Two fixed switches end the travel of a robot's turret. Your cam rides on the turret's gear and trips them. Radii count from the pan axis, heights from the gear's top, angles from the robot's front with the turret straight.

Each switch has a 5 mm steel roller on a hinged lever, centred at radius 144.5 mm when free, between heights 3.6 and 8.4 mm. The switch trips when its roller is pushed out about 2 mm. The rollers stand at 138 degrees left and right. They must trip at 112.5 degrees of pan and stay pressed for another 20. The levers swing outward only, and the switch cases begin at radius 158. The gear offers two M4 threads at radius 137 mm, 20 degrees either side of the front. The rim passes at 0.15 m/s, unlubricated. We need a single cam a year.

A steel roller on a dry rim suits acetal, which slides well and needs no coating. The cam is a flat arc, so it is routed from sheet.

A free roller reaches in to radius 142. The rim, at 146, pushes it out 4 mm and cannot press it further. Each end starts at radius 139, 3 mm clear of the roller, and rises over 6 degrees, so the lever is lifted and not struck.

The switch trips about 4.5 degrees up the ramp. The cam's end must therefore lie 138 + 4.5 − 112.5 = 30 degrees from the middle, which makes 60 degrees in all. After 20 degrees of overrun the roller is still on the full rim.

It is 9.5 mm thick and covers the roller's height. The inner edge at 128 leaves equal metal on both sides of the two 4.5 mm holes.

CAD program (OpenSCAD, mm):

```openscad
// Limit cam. Its origin lies on the pan axis, on the gear's top; the robot's front is at 270 degrees, along -y.

$fn = 96;
eps = 0.01;

function polar(r, angle) = [r * cos(angle), r * sin(angle)];

clear_4 = 4.5;
cam_in = 128;
cam_out = 146;
cam_span = 60;
cam_t = 9.5;
cam_screws = [for (a = [250, 290]) polar(137, a)];
cam_toe = 139;
cam_ramp = 6;  // each end rises as a ramp over 6 degrees

first = 270 - cam_span / 2;
last = 270 + cam_span / 2;

module profile() {
    polygon(concat(
        [polar(cam_toe, first)],
        [for (a = [first + cam_ramp : 1 : last - cam_ramp]) polar(cam_out, a)],
        [polar(cam_toe, last)],
        [for (a = [last : -1 : first]) polar(cam_in, a)]
    ));
}

difference() {
    linear_extrude(cam_t) profile();
    for (p = cam_screws)
        translate([p[0], p[1], -eps])
            cylinder(d = clear_4, h = cam_t + 2 * eps);
}
```
